Left half of a fuse holder's housing for a 500 V DC solar box; a mirrored half closes it. Sizes in mm: x forward from the rail's face, y up from its centre.
- Module 17.8 wide, nose 45 high from x 44.
- Sits on a 35 rail with lips 1 thick; a separate sprung catch with 2.5 travel holds the lower lip.
- Fuse 10.3 x 38, axis at x 35.5, foot at y -24.8; it must not ride up while swinging in.
- Its carrier, 13.5 wide and 14.4 over its pips, turns 70° on a 2 x 16 pin at (53.5, -18.5) and clicks shut.
- Clips at y 7 to 13 and -24.6 to -16.4, backs at x 21 and 25.7.
- M5 terminals at y ±31, cages 9.5 high, screw heads 9.5 wide.
- Live parts out of a finger's reach; air up to 80 °C.
- 80,000 a year.

A swinging fuse, two clips and two terminals share one 17.8 mm module, and all of them get warm. Glass-filled, flame-retardant nylon stands that, and injection moulding suits 80,000 a year.

- The half is 8.9 mm deep with a 1.3 mm side wall. Two halves leave 15.2 mm inside, enough for the 14.4 mm over the carrier's pips.
- The front opening is 14.0 mm wide, so each pip springs its lip by 0.2 mm and clicks in behind it.
- An arch of 39.7 mm inner radius stands round the pivot. The fuse's upper corner passes at about 39 mm, so it can rise only 1 mm.
- Screwdriver holes of 7 mm keep fingers out and the 9.5 mm screw heads in.
- A fixed hook reaches 1.8 mm behind the rail's upper lip.
- Wire mouths, driver holes and front opening all lie on the seam, so the mould needs no slides.
- Three 6 mm posts take the 2 mm rivets.

CAD program (CadQuery, mm):

```python
"""Holder left shell."""

from math import cos, radians, sin, tan
import cadquery as cq

DRAFT = 0.5
SHUT_OFF = 3
PLAY = 0.25
MODULE, SKIN, SHOULDER, NOSE = 17.8, 1.3, 44, 22.5
HALF = MODULE / 2
INSIDE = HALF - SKIN
HOOK = [(-3.7, 20.2), (-3.7, 16.5), (-2.2, 15.7), (-1.2, 15.7), (-1.2, 20.2)]
CATCH_TOP = -21
CATCH_LUG = -23.5
CATCH_SEAT = -33
CATCH_TRAVEL = 2.5
TAIL_FACE = 26.5
DRIVER_HOLE = 7
RIVET_D = 2
RIVET_SINK = 1.4
PIVOT_D = 2
PIVOT_L = 16
FOOT_RIVETS = [(10, 33), (11.5, -33)]
THIN_T = 0.8
HOLDER_H, HOLDER_FRONT, HOLDER_SCREW = 78, 60, 31
FUSE_L = 38
FUSE_AT = (35.5, -24.8)
FUSE_MIDDLE = FUSE_AT[1] + FUSE_L / 2
CARRIER_W = 13.5
SILL = -13.7
LIP_NOTCH = (58.5, 1.5, 62, 4.5, 8)
CARRIER_PIVOT = (53.5, -18.5)
HUB_W = 11.5
CLIP_BACKS = (21, TAIL_FACE - THIN_T)  # upper, lower


def pad(x0, y0, x1, y1, z0, z1, draft=DRAFT):
    """A rectangular rib or pocket that narrows from z0 to z1."""
    return (
        cq.Workplane("XY", origin=((x0 + x1) / 2, (y0 + y1) / 2, z0))
        .rect(abs(x1 - x0), abs(y1 - y0))
        .extrude(z1 - z0, taper=draft)
    )


def post(places, d, z0, z1, draft=DRAFT, plane="XY"):
    """Round bosses or cored holes that narrow from z0 to z1."""
    return (
        cq.Workplane(plane)
        .workplane(offset=z0)
        .pushPoints(places)
        .circle(d / 2)
        .extrude(z1 - z0, taper=draft)
    )


def bore(places, d, z0, z1, plane="XY"):
    return post(places, d, z0, z1, 0, plane)


def modular(height, front, depth, skin=0):
    """The stepped block of a module, or its hollow if there is a skin."""
    back = pad(skin, skin - height / 2, SHOULDER - skin, height / 2 - skin, 0, depth)
    return back.union(pad(skin, skin - NOSE, front - skin, NOSE - skin, 0, depth))


def both_ends(boxes):
    return boxes + [(x0, -y0, x1, -y1, z) for x0, y0, x1, y1, z in boxes]


def terminal_ribs(screw, height):
    """They guide the cage, and keep the screw's head out of a finger's reach."""
    inner, outer, end = screw - 5, screw + 5, height / 2 - 0.5
    return both_ends([
        (17, inner - SKIN, 43, inner, 0),
        (17, inner - 1, 18.3, end, 0),
        (29.4, outer, 30.7, end, 0),
        (18, screw - 0.6, 43, screw + 0.6, 5.4),
        (40.4, screw - 1, 43, screw + 1, 3.7),
    ])


def mouths(height):
    return both_ends([(18.6, height / 2 - 2, 29, height / 2 + 2, 4.8)])


CATCH_RIBS = [
    (1, CATCH_TOP, 6.6, CATCH_TOP + 1.5, 0),
    (1, CATCH_SEAT - SKIN, 6.6, CATCH_SEAT, 0),
    (5.3, CATCH_SEAT - 1, 6.6, CATCH_TOP + 1, 0),
]
CATCH_SLOTS = [
    (-3.9, -38, -1.3, -16, INSIDE),
    (-2, CATCH_LUG - CATCH_TRAVEL, 4.5, CATCH_TOP, INSIDE),
]
SCREWS = (HOLDER_SCREW, -HOLDER_SCREW)
RIVETS = FOOT_RIVETS + [(23, FUSE_MIDDLE)]
RIBS = CATCH_RIBS + terminal_ribs(HOLDER_SCREW, HOLDER_H) + [
    # seat of the upper clip
    (19.7, 5.6, CLIP_BACKS[0], 14.4, 0),
    (19.7, 5.6, 27, 6.9, 0),
    (19.7, 13.1, 29.8, 14.4, 0),
    # seat of the lower clip
    (24.4, -25, 25.7, -17.2, 0),
    (24.4, -18.5, 30.3, -17.2, 3.2),
]
OPENINGS = CATCH_SLOTS + mouths(HOLDER_H) + [
    (57, SILL, 62, NOSE - 1.8, CARRIER_W / 2 + PLAY),
    LIP_NOTCH,
    (28.2, -26.5, 42.7, -24.2, 5),
] + [
    (x - 0.1, y0, x + THIN_T + 0.1, y1, 3.2)
    for x, (y0, y1) in zip(CLIP_BACKS, ((12.5, 27), (-27, -24)))
]


def opening(x0, y0, x1, y1, depth):
    """A notch of that size at its floor, which widens toward the parting face."""
    lean, (low, high) = depth * tan(radians(SHUT_OFF)), sorted((y0, y1))
    return pad(x0 - lean, low - lean, x1 + lean, high + lean, 0, depth, draft=SHUT_OFF)


def arch_outline(z, w):
    """A slot of half width w along an arc around the carrier's pivot."""
    r = NOSE - SKIN / 2 - CARRIER_PIVOT[1]
    start, middle, end = radians(96), radians(96 + 30.5 / 2), radians(96 + 30.5)

    def at(radius, angle, along=0):
        return (
            CARRIER_PIVOT[0] + radius * cos(angle) - along * sin(angle),
            CARRIER_PIVOT[1] + radius * sin(angle) + along * cos(angle),
        )

    return (
        cq.Workplane("XY", origin=(0, 0, z))
        .moveTo(*at(r + w, start))
        .threePointArc(at(r + w, middle), at(r + w, end))
        .threePointArc(at(r, end, w), at(r - w, end))
        .threePointArc(at(r - w, middle), at(r - w, start))
        .threePointArc(at(r, start, -w), at(r + w, start))
        .close()
        .val()
    )


# The left half of the module, open at z = 0
shell = (
    modular(HOLDER_H, HOLDER_FRONT, HALF)
    .union(pad(-3.7, 17.6, 5, 20.2, 0, HALF))
    .union(cq.Workplane("XY").polyline(HOOK).close().extrude(HALF, taper=DRAFT))
    .union(pad(-5.3, -36, 5, -17.7, 0, HALF))
    .faces(">Z")
    .edges()
    .chamfer(0.25)
    .cut(modular(HOLDER_H, HOLDER_FRONT, INSIDE, SKIN))
)
for *corners, top in RIBS:
    shell = shell.union(pad(*corners, INSIDE, top))
for sizes in OPENINGS:
    shell = shell.cut(opening(*sizes))
shell = (
    shell.cut(bore([(y, 0) for y in SCREWS], DRIVER_HOLE, SHOULDER - 2, SHOULDER + 1, "YZ"))
    .union(post(RIVETS, 6, INSIDE, 0))
    .cut(post(RIVETS, RIVET_D + 0.3, 0, HALF))
    .cut(bore(RIVETS, 4, HALF - RIVET_SINK, HALF))
)

# Pivot boss of the carrier
boss_top = HUB_W / 2 + PLAY
shell = (
    shell.union(post([CARRIER_PIVOT], 4.4, INSIDE, boss_top))
    .cut(post([CARRIER_PIVOT], PIVOT_D + 1, boss_top, boss_top + 0.8, 35))
    .cut(bore([CARRIER_PIVOT], PIVOT_D, 0, PIVOT_L / 2 + 0.1))
)

# this arch keeps the fuse down while its lower cap is in the clip
arch = cq.Solid.makeLoft([
    arch_outline(INSIDE, SKIN / 2),
    arch_outline(0, SKIN / 2 - INSIDE * tan(radians(DRAFT))),
])
shell = shell.union(cq.Workplane(obj=arch))
shell = shell.union(pad(SHOULDER - SKIN - 0.3, 20.6, SHOULDER + 1.5, 22, INSIDE, 0))

result = shell
```
